A swinging arm that cuts film turns on an upright shaft beside its post. Design the shelf on top of that post that holds the shaft's upper bearing and the fixed end of the air cylinder that swings the arm.

Positions are from the shaft's axis, x along the parked arm and y across it. The post is a 60 mm square tube centred at x = -80, and the shelf is welded onto its end. The shaft is 20 mm. Its bearing unit lies on top of the shelf, has a flange 113 x 60 mm, and takes two M10 screws at y = 45 and -45. The cylinder's eye hangs under the shelf on an M12 screw at x = 75, y = 56, with its middle 27 mm below.

The cylinder pushes with 750 N. The bearing pushes the other way with up to 1.4 kN, 18 mm above the shelf. Yearly need: 40.

Both forces are level, but neither acts in the plate itself. From the middle of a 10 mm plate the cylinder pushes 32 mm below and the bearing 23 mm above, and the two moments add: 750 N x 32 mm + 1,400 N x 23 mm = 56 N m.

A mild steel plate of 10 mm is ample. Beside the post it is about 109 mm wide, so its modulus is 109 x 10² / 6 = 1,800 mm³ and the stress about 31 MPa. The thickness is set by the threads: the M10 and M12 screws go straight into the plate, so no nuts have to be held on its other side.

The outline starts as wide as the post and covers its end, then widens to carry both ends of the bearing's flange, and runs out on one side round the cylinder's screw. The shaft passes through a 26 mm hole, 3 mm clear all round, so that only the bearing guides it.

The laser cuts the outline; the holes are drilled in a jig, which fixes the cylinder's place against the bearing.

CAD program (CadQuery, mm):

```python
"""Upper bearing plate."""

import cadquery as cq

UNIT_BOLTS = 90
WIPER_POST = 60
WIPER_POST_X = -80
PUSH_PIN = (75, 56)
WIPER_PLATE_T = 10

back, (x, y) = WIPER_POST_X - WIPER_POST / 2, PUSH_PIN

# x, y and the rounding of each corner
corners = [
    (back, -30, 8),
    (-15, -62, 10),
    (30, -62, 15),
    (x + 20, y - 15, 15),
    (x + 20, y + 20, 15),
    (-15, y + 20, 10),
    (back, 30, 8),
]

plate = cq.Workplane("XY").polyline([c[:2] for c in corners]).close().extrude(WIPER_PLATE_T)
for cx, cy, r in corners:
    corner = cq.selectors.NearestToPointSelector((cx, cy, WIPER_PLATE_T / 2))
    plate = plate.edges("|Z").edges(corner).fillet(r)

result = (
    plate.faces(">Z")
    .workplane(origin=(0, 0, 0))
    .hole(26)
    .pushPoints([(0, UNIT_BOLTS / 2), (0, -UNIT_BOLTS / 2)])
    .hole(10)
    .pushPoints([PUSH_PIN])
    .hole(12)
)
```
